Water for a robot's monitor enters at the stern, and this length of line joins a straight nipple to a forked casting. The nipple ends square, 114.3 mm outside and 102.3 inside; 262 mm further along the axis the fork begins, with the same diameters, its square face tipped 17° so that it droops. A support plate holds the line from below, 167 mm from the nipple; its seat is cut to a 114.7 mm circle and is open on top, ending 20 mm below the axis. Nipple, fork and support are aluminium, and all of it hangs behind the last road wheels, where every kilogram lifts the bow. It sees 16 bar, and two hoses pull 4 kN together, 110 mm below the axis. Quantity: 60 a year.

Weight behind the wheels and weldable neighbours both call for aluminium. A piece of 6061-T6 pipe, 114.3 × 6 mm, weighs 1.4 kg, where steel would weigh 4.2. Its bore runs on from the nipple's without a step.

The wall has plenty in hand, which it needs because welding softens this alloy. Pressure gives 1.6 × 102.3 / 12 = 14 MPa round the pipe, and the hoses' 440 N m add 8 MPa in bending.

One end is sawn square. The other takes the whole 17° as a mitre, longest on top, so the casting can simply be faced square. The cut is slightly oval, 119.5 mm high against the fork's 114.3, and the weld takes up the difference. The outside stays plain, so the pipe lies straight in the support plate's open seat.

The model, in OpenSCAD:

```openscad
// Tail pipe. z runs from the nipple's end to the fork; -y is up.

$fn = 192;

MAIN_VALVE_Y = 375;
MAIN_VALVE_L = 116;
PIPE_D = 114.3;
PIPE_WALL = 6;
PIPE_Y = [50, 795];
NIPPLE_L = 100;
DROOP = 17;
eps = 0.01;

PIPE_BORE = PIPE_D - 2 * PIPE_WALL;
PIPE_GAP = [for (s = [-1, 1]) MAIN_VALVE_Y + s * MAIN_VALVE_L / 2];
TAIL_PIPE_Y = PIPE_GAP[1] + NIPPLE_L;

length = PIPE_Y[1] - TAIL_PIPE_Y;

// A round plate with a bore.
module flange(d, bore, t) {
    difference() {
        cylinder(d = d, h = t);
        translate([0, 0, -eps])
            cylinder(d = bore, h = t + 2 * eps);
    }
}

difference() {
    flange(PIPE_D, PIPE_BORE, length + PIPE_D);

    // Slanted end at the fork
    translate([0, 0, length])
        rotate([-DROOP, 0, 0])
            translate([-PIPE_D, -PIPE_D, 0])
                cube(2 * PIPE_D);
}
```
